This cover closes a lower corner of an indoor cart beneath a safety scanner, and 800 are needed each year. Measured from the cart's centre, neighbouring hatches have their faces at 626 and 411 mm and end at 225.4 mm across and 389.4 mm along, while the corner itself stands out to 652 × 437 mm; frame walls behind are at 579 and 364 mm. A steel bar with its top 153.35 mm above the floor has 7.5 mm holes for M5 screws from below at (440, 420), (634, 325) and (612, 248). The scanner's head, 100 mm in diameter at (590, 375), reaches down to 164 mm, and nothing may rise above 173 mm into its view.

The cover needs a rounded wall, a ledge and screw bosses in one piece, 800 times a year, so a PC-ABS moulding suits it. It is a 3 mm shell from 39 mm above the floor up to a level ledge at 173 mm, the limit of the scanner's view.

The scanner head dips 9 mm below that ledge. I notch the ledge to a 51.5 mm radius, 1.5 mm clear of the head, which still leaves about 9 mm of ledge at the narrowest place to stiffen the rim.

Three bosses hang from the ledge and stand on the steel bar. They take M5 threaded inserts, so the screws come from below and none shows. The bar's large holes let the cover be set to its seams.

At both seams the wall turns in to a hidden lip, which stiffens the free edge. The back is open, so the mould needs no slides. Draft is 0.6°, the lips lean 3° where the mould halves meet, and inside corners are rounded 1.5 mm, but 0.75 mm where the bosses meet the ledge.

CAD program (build123d, mm):

```python
"""Lower scanner cover."""

import math
from build123d import *

WEB_T = 6.35
HALF_L = 652
HALF_W = 437
CORNER_R = 60
STEP, SEAM_X, SEAM_Y, GAP = 26, 390, 226, 0.6  # the corners stand STEP proud of the hatches
FACE_X, FACE_Y = HALF_L - STEP, HALF_W - STEP
SKIRT_Z = 39
SLOT_LOW = 173
HATCH_DEPTH = 47
WALL = 3
DRAFT = 0.6
SHUT_OFF = 3
ROOT_R, LIP_IN = WALL / 2, 2  # inside corners; a cover's lip ends LIP_IN behind the hatch's face at the rim
SCANNER_X = 590
SCANNER_Y = 375
WALL_X, WALL_Y = FACE_X - HATCH_DEPTH, FACE_Y - HATCH_DEPTH
WALL_END_X = 500
WALL_END_Y = 286
SKIRT_BAR_Z = 147
LOWER_BOSSES = [(440, 420), (634, 325), (612, 248)]
UP = (0, 0, 1)
CUT = Mode.SUBTRACT
ON_BASE = (Align.CENTER, Align.CENTER, Align.MIN)


def outline(*corners):
    """A face through corners (x, y) or (x, y, radius)."""
    points, runs, edges = [Vector(c[0], c[1]) for c in corners], [], []
    for k, corner in enumerate(corners):
        p = points[k]
        if len(corner) == 2:
            runs.append((p, p))
            continue
        a, b = (points[k - 1] - p).normalized(), (points[(k + 1) % len(points)] - p).normalized()
        half = math.acos(a.dot(b)) / 2
        reach = corner[2] / math.tan(half)
        runs.append((p + a * reach, p + (a + b).normalized() * corner[2] * (1 / math.sin(half) - 1), p + b * reach))
    for run, after in zip(runs, runs[1:] + runs[:1]):
        if len(run) == 3:
            edges.append(Edge.make_three_point_arc(*run))
        if (after[0] - run[-1]).length > 1e-6:
            edges.append(Edge.make_line(run[-1], after[0]))
    face = Face(Wire(edges))
    return face if face.normal_at().Z > 0 else outline(*corners[::-1])


def facing(point, way):
    """A place whose z points along way, with y up."""
    across = Vector(UP).cross(Vector(way))
    return Plane(point, across if across.length > 1e-9 else (1, 0, 0), way).location


def creases(part):
    """The edges at which two faces meet at an angle."""
    normals = {}
    for face in part.faces():
        for edge in face.edges():
            normals.setdefault(edge, []).append(face.normal_at(edge @ 0.5))
    return [edge for edge, pair in normals.items() if pair[0].get_angle(pair[-1]) > 10]


def corner_line(inset=0, beyond=0):
    """The plan of a corner from the end seam to the side seam, inset from the skin and run on beyond the seams."""
    shift, crease = inset * math.sqrt(2), STEP + inset * math.tan(math.pi / 8)
    return [(FACE_X - beyond - shift, SEAM_Y - beyond), (HALF_L - inset, SEAM_Y + crease), (HALF_L - inset, HALF_W - inset, CORNER_R - inset),
            (SEAM_X + crease, HALF_W - inset), (SEAM_X - beyond, FACE_Y - beyond - shift)]


def drafted(corners, z0, z1, draft=DRAFT):
    """A prism on corners at z0 that narrows toward z1."""
    with BuildPart() as prism:
        face = Pos(0, 0, z0) * outline(*corners)
        extrude(face if z1 > z0 else -face, abs(z1 - z0), taper=draft)
    return prism.part


def hollow(corners, z0, z1, draft=DRAFT, r=ROOT_R):
    """A room in a moulding, open at z0, with all its inside corners rounded."""
    with BuildPart() as room:
        add(drafted(corners, z0, z1, draft))
        fillet([edge for edge in creases(room.part) if abs(edge.center().Z - z0) > r], r)
    return room.part


def quadrant(x, y, r):
    """The plan of what lies inside a round corner at x, y, run on past both seams."""
    return [(x, SEAM_Y - 15), (x, y, r), (SEAM_X - 15, y), (SEAM_X - 15, SEAM_Y - 15)]


def cover_body(rim, ledge):
    """A corner cover as a solid, from its open rim to the ledge at the slot."""
    x, y = WALL_X + GAP, WALL_Y + GAP
    return drafted([*corner_line(0, -GAP), (SEAM_X + GAP, y), (WALL_END_X + 3, y), (x, WALL_END_Y + 2), (x, SEAM_Y + GAP)], rim, ledge)


def cover_room(rim, ledge):
    """The room inside the wall, which turns in to a lip at each seam"""
    lip = GAP + WALL
    return hollow([*corner_line(WALL, -lip), (SEAM_X + lip, SEAM_Y + lip)], rim, ledge + math.copysign(WALL, rim - ledge))


def cover_back(rim, ledge):
    """The open back between the lips, which widen toward the ledge"""
    return hollow(quadrant(FACE_X - LIP_IN, FACE_Y - LIP_IN, CORNER_R), rim, ledge + math.copysign(WALL, rim - ledge), SHUT_OFF)


rim = SKIRT_Z
ledge = SLOT_LOW
bosses = LOWER_BOSSES
seat = SKIRT_BAR_Z + WEB_T
hood = 51.5

way = math.copysign(1, rim - ledge)
with BuildPart() as shell:
    add(cover_body(rim, ledge))
    add(cover_room(rim, ledge), mode=CUT)
    add(cover_back(rim, ledge), mode=CUT)
    with Locations(*[facing((x, y, seat), (0, 0, -way)) for x, y in bosses]):
        Cone(5.5, 5.8, abs(seat - ledge) - WALL, align=ON_BASE)
        fillet(shell.edges(Select.LAST).filter_by(GeomType.CIRCLE).group_by(SortBy.RADIUS)[-1], ROOT_R / 2)
        Cylinder(3, 8.2, align=ON_BASE, mode=CUT)
        Cone(2.8, 2.6, abs(seat - ledge) - WALL + 0.6, align=ON_BASE, mode=CUT)
    if hood:
        with BuildSketch(Plane.XY.offset(ledge)):
            SlotCenterPoint((SCANNER_X - 40, SCANNER_Y - 40), (SCANNER_X, SCANNER_Y), 2 * hood)
        extrude(amount=way * WALL, mode=CUT)

result = shell.part
```
